We need the bevelled corner panel on the right of a sheet-steel head cover, 120 a year. It joins a curved front panel to a flat side panel. The front panel's edge lies 93 mm from the cover's middle. It rises upright, then leans back by 16 degrees, with a 1,950 mm radius between two lines that would meet 301 mm above the foot, and turns level at 636 mm on a 70 mm radius. The side lies 143 mm from the middle below a sloping shoulder, and 125 mm above it, and can be cut to meet this panel. The shoulder rises toward the back by 28 degrees. Seen from the side, its lower edge would meet the front panel's upright 234 mm above the foot, and its upper edge runs 37 mm from the lower one, measured square to the slope. Above the shoulder, the cover's back lies 326.5 mm behind that upright, and the corner panel ends there. Inside, a moving sleeve has a corner that falls back 47 mm while it goes 38 mm outward. Sheets are 1.5 mm thick, and the seams must disappear under paint.

The panel follows a curved edge, yet at this volume it should come from flat sheet without a forming die. So its surface is made of parallel straight lines. From every point of the front panel's edge it runs outward, and for each millimetre it falls 1.1 mm back and 1.1 mm down. Such a surface unrolls flat, so 1.5 mm DC01 can be laser-cut and rolled. Measured square to those lines, the two bends have radii of 2,300 and 114 mm.

The sleeve's corner falls back 1.24 mm per millimetre outward, faster than the panel, so the gap between them grows toward the side.

The bevel is 50 mm wide, seen from the front, below the shoulder and 32 mm above it, and its outer edge follows the shoulder's slope. The sheets meet at their inner edges. That leaves an open groove outside, which the weld fills and which can be dressed smooth before powder coating.

The part in CadQuery (millimetres):

```python
"""Right cheek. x runs from the cover's middle, z up from its foot, and y backward from 228 mm behind the front panel's upright.
HEIGHT, HEAD_Z, HEAD_KNEE_Z and the height in SHOULDER count from the floor, 1,014 mm below the foot."""

import math
import cadquery as cq

SHEET = 1.5
HEIGHT = 1650
WIDTH = 890
DEPTH = 1180
HEAD_Z = 1014
HEAD_HALF, HEAD_UPPER_HALF, HEAD_FACE_HALF = 143, 125, 93
HEAD_FRONT = -228
HEAD_KNEE_Z = 1315
HEAD_LEAN = 16
HEAD_CHAMFER = 1.1  # how far the chamfer falls back, and down, for each mm outward
CHEEK_RADII = (2300, 114)  # the crown and the corner, measured square to the chamfer
HEAD_REAR = 98.5
HEAD_TAIL = 123.5
SHOULDER, SHOULDER_ANGLE, SHOULDER_W = (HEAD_TAIL, 1435), 28, 37
RIGHT = (1, 0, 0)


def shifted(points, offsets):
    """A polyline with each side moved to its left by its own offset."""
    points = [cq.Vector(*p) for p in points]
    ways = [(b - a).normalized() for a, b in zip(points, points[1:])]
    sides = [(cq.Vector(-w.y, w.x), offset) for w, offset in zip(ways, offsets)]
    out = []
    for p, (m, a), (n, b) in zip(points, sides[:1] + sides, sides + sides[-1:]):
        turn = m.cross(n).z
        if abs(turn) < 1e-9:
            out.append(p + m * a)
        else:
            out.append(p + cq.Vector(a * n.y - b * m.y, b * m.x - a * n.x) * (1 / turn))
    return [(p.x, p.y) for p in out]


def arc_ends(a, b, c, r):
    """Where an arc of this radius enters and leaves the corner b of a polyline."""
    a, b, c = cq.Vector(*a), cq.Vector(*b), cq.Vector(*c)
    u, v = (b - a).normalized(), (c - b).normalized()
    reach = r * math.tan(u.getAngle(v) / 2)
    enter, leave = b - u * reach, b + v * reach
    return (enter.x, enter.y), (leave.x, leave.y)


HEAD_H = HEIGHT - HEAD_Z
HEAD_PROFILE = [
    (HEAD_FRONT, 0),
    (HEAD_FRONT, HEAD_KNEE_Z - HEAD_Z),
    (HEAD_FRONT + (HEIGHT - HEAD_KNEE_Z) * math.tan(math.radians(HEAD_LEAN)), HEAD_H),
    (HEAD_REAR, HEAD_H),
]
CHAMFER_WAY = cq.Vector(1, HEAD_CHAMFER, -HEAD_CHAMFER)
SHOULDER_PLANE = cq.Plane(
    origin=(0, SHOULDER[0], SHOULDER[1] - HEAD_Z),
    xDir=RIGHT,
    normal=(0, -math.cos(math.radians(SHOULDER_ANGLE)), -math.sin(math.radians(SHOULDER_ANGLE))),
)
SIDE_LINE = [(HEAD_HALF, -HEAD_H), (HEAD_HALF, 0), (HEAD_UPPER_HALF, SHOULDER_W), (HEAD_UPPER_HALF, HEAD_H)]
HEAD_INSIDE = shifted(HEAD_PROFILE, [-SHEET] * 3)  # the five sheets meet at their inner edges, and the weld fills each crease


def chamfer_sweep():
    """The face's profile, swept outward, back and down: the room behind its skin."""
    square = cq.Plane(origin=(HEAD_FACE_HALF, 0, 0), xDir=(0, 1, 1), normal=CHAMFER_WAY)
    low, rear = -HEAD_H / 4, HEAD_REAR + HEAD_H / 4
    line = [(HEAD_INSIDE[0][0], low), *HEAD_INSIDE[1:3], (rear, HEAD_INSIDE[3][1]), (rear, low)]
    line = [square.toLocalCoords(cq.Vector(HEAD_FACE_HALF, y, z)).toTuple()[:2] for y, z in line]
    crown = arc_ends(*line[0:3], CHEEK_RADII[0])
    corner = arc_ends(*line[1:4], CHEEK_RADII[1])
    return (
        cq.Workplane(square)
        .moveTo(*line[0])
        .lineTo(*crown[0])
        .tangentArcPoint(crown[1], relative=False)
        .lineTo(*corner[0])
        .tangentArcPoint(corner[1], relative=False)
        .lineTo(*line[3])
        .lineTo(*line[4])
        .close()
        .extrude(HEAD_H, both=True)
    )


def make_right_cheek():
    """The chamfer between face and side."""
    room = (
        cq.Workplane(SHOULDER_PLANE)
        .polyline([(HEAD_FACE_HALF, -HEAD_H), *shifted(SIDE_LINE, [SHEET] * 3), (HEAD_FACE_HALF, HEAD_H)])
        .close()
        .extrude(HEAD_H, both=True)
        .intersect(
            cq.Workplane(origin=(0, -DEPTH, 0))
            .box(WIDTH, DEPTH + HEAD_REAR, HEIGHT, centered=(True, False, False))
        )
    )
    # the skin is made of the faces that run along the chamfer
    skin = (
        chamfer_sweep()
        .intersect(room)
        .faces()
        .filter(lambda f: abs(f.normalAt().dot(CHAMFER_WAY)) < 1e-5)
    )
    return skin.each(lambda f: f.thicken(SHEET), combine=False).combine()


result = make_right_cheek()
```
